A hand lever charges a spring in switchgear by repeated downward strokes. Something solid must end each stroke.

It should stand in the frame's front rail, a steel angle of 4 mm sheet, 32 mm high and 32 mm deep outside, with a 4 mm inside bend radius. Measure from the rail's inner corner, where the two inner faces would meet. The lever's pivot is 39.5 mm back and 61.4 mm up. The lever is a flat bar, 8 mm thick and 16 deep, centred on the pivot. At the end of the stroke it points forward and rises by 6 degrees. Its round hub comes to within 23.5 mm of the rail's upright face.

A user pushes with up to 150 N at 210 mm from the pivot. Yearly need: 2,000.

The lever should land flat on a post that passes its load straight into the rail. A laser-cut strip of S355, welded into the angle, does this with no moving part.

It is 8 mm thick, like the lever, and 12 mm wide, which leaves 11.5 mm to the lever's hub. The top edge slopes by the lever's 6 degrees: 57.5 mm high at the rail and 56.2 mm at the back, so contact is along the edge and not on a corner.

The load acts square to the lever, 32.8 mm along it from the pivot: 150 x 210 / 32.8 = 960 N. Over 12 x 8 mm that is 10 MPa in compression. The slope also turns 100 N of it forward, 29 mm above the top of the rail's upright. With a section modulus of 8 x 12 x 12 / 6 = 192 mm³ that adds 15 MPa in bending: 25 MPa in all, against a yield strength of 355 MPa. The lower front corner is rounded to 5 mm, so that it clears the rail's 4 mm bend and both faces seat for welding.

CAD program (build123d, mm):

```python
"""Handle stop. It stands in the front rail's angle, and takes the end of the hand's stroke on its top edge.
x runs to the back, y up and z across; the rail's inner corner is at x = 5.5, y = 4."""

import math
from build123d import *

FRAME_T = 4
COVER_T = 1.5
DRIVE = (45, 65.4)
HANDLE_T = 8
HANDLE_W = 16
HANDLE_ANGLE = 119
HANDLE_SWING = 55
HANDLE_STOP_W = 12


def polar(radius, angle, centre=(0, 0)):
    return (centre[0] + radius * math.cos(math.radians(angle)), centre[1] + radius * math.sin(math.radians(angle)))


def outline(points):
    """A face through corners (u, v) or (u, v, radius)."""
    corners = []
    for before, here, after in zip(points[-1:] + points[:-1], points, points[1:] + points[:1]):
        p = Vector(here[:2])
        if len(here) < 3:
            corners.append((p, None, p))
            continue
        a, b = (Vector(before[:2]) - p).normalized(), (Vector(after[:2]) - p).normalized()
        half = math.acos(a.dot(b)) / 2
        run = here[2] / math.tan(half)
        corners.append((p + a * run, p + (a + b).normalized() * here[2] * (1 / math.sin(half) - 1), p + b * run))
    edges = []
    for (start, middle, end), following in zip(corners, corners[1:] + corners[:1]):
        if middle is not None:
            edges.append(Edge.make_three_point_arc(start, middle, end))
        if (following[0] - end).length > 1e-6:
            edges.append(Edge.make_line(end, following[0]))
    return Face(Wire(edges))


def slab(face, start, end, mode=Mode.ADD, on=Plane.XY):
    """Extrudes a sketch from start to end along the normal of its plane."""
    extrude(on.offset(start) * face, amount=end - start, dir=on.z_dir, mode=mode)


front, angle = COVER_T + FRAME_T, HANDLE_ANGLE + HANDLE_SWING
y, z = polar(HANDLE_W / 2, angle + 90, DRIVE)
top = [(u, z + (u - y) * math.tan(math.radians(angle))) for u in (front + HANDLE_STOP_W, front)]
with BuildPart() as part:
    slab(outline([(front, FRAME_T, FRAME_T + 1), (front + HANDLE_STOP_W, FRAME_T), *top]), 0, HANDLE_T)

result = part.part
```
